A delivery robot's battery sits on a door in its belly and is lowered out on it. The part to design holds the pack down on that door, also while its connector pulls free.

Measured from the door's upper face and the middle of the pack:

- Battery: 140 mm wide, 72 mm high, 2 kg.
- A foam pad, 30 x 130 x 6 mm, lies on top of it. Squeezed to 4 mm it presses with about 20 kPa.
- The door has a 4.5 mm hole at y = ±83 mm, reached only from below.
- The whole must pass a slot in the belly sheet, 34 mm wide and reaching to y = ±92.
- It lives with road spray and constant shaking.
- Thirty a year.

A hat-shaped strip over the pack needs only four bends and no welding. It is 1.5 mm 5052-H32 aluminium, which bends without cracking, and 30 mm wide, so it passes the slot with 2 mm to spare on each side.

Inside it measures 142 mm across, 1 mm of room on either side of the pack. The inside height is 76 mm: 72 for the battery and 4 for the squeezed foam.

The feet reach out to y = ±91. As screws can only come from below, each foot has a 5.4 mm hole for a pressed-in M4 nut.

Fully squeezed, the foam would push with 78 N. Spread over the pad's 130 mm in the middle of the 142 mm top, that is at most 133 MPa, below the sheet's yield. The thin top bows and sheds part of this force, so the real grip has to be tested by shaking, and by pulling the connector free.

The model, in CadQuery:

```python
"""Battery strap. A hat of sheet, its feet on z = 0."""

import cadquery as cq

SHEET = 1.5
CLINCH_HOLE = 5.4  # for M4 self-clinching nuts
STRAP_W, STRAP_Y, STRAP_FOOT, STRAP_SCREW_Y, STRAP_H = 30, 71, 91, 83, 76  # STRAP_Y and STRAP_H are inside sizes; each y is from the middle


def mirrored(half):
    """A whole outline from its half."""
    return [*half, *((-x, y) for x, y in half[::-1])]


hat = mirrored([
    (STRAP_Y, STRAP_H),
    (STRAP_Y, 0),
    (STRAP_FOOT, 0),
    (STRAP_FOOT, SHEET),
    (STRAP_Y + SHEET, SHEET),
    (STRAP_Y + SHEET, STRAP_H + SHEET),
])
strap = cq.Workplane("YZ").polyline(hat).close().extrude(STRAP_W / 2, both=True)

for y, z, radius in (
    (STRAP_Y, STRAP_H, SHEET),
    (STRAP_Y + SHEET, SHEET, SHEET),
    (STRAP_Y, 0, 2 * SHEET),
    (STRAP_Y + SHEET, STRAP_H + SHEET, 2 * SHEET),
):
    strap = (
        strap.edges("|X")
        .filter(lambda e: abs(abs(e.Center().y) - y) + abs(e.Center().z - z) < 0.01)
        .fillet(radius)
    )

holes = (
    cq.Workplane("XY")
    .pushPoints([(0, -STRAP_SCREW_Y), (0, STRAP_SCREW_Y)])
    .circle(CLINCH_HOLE / 2)
    .extrude(SHEET)
)

result = strap.cut(holes)
```
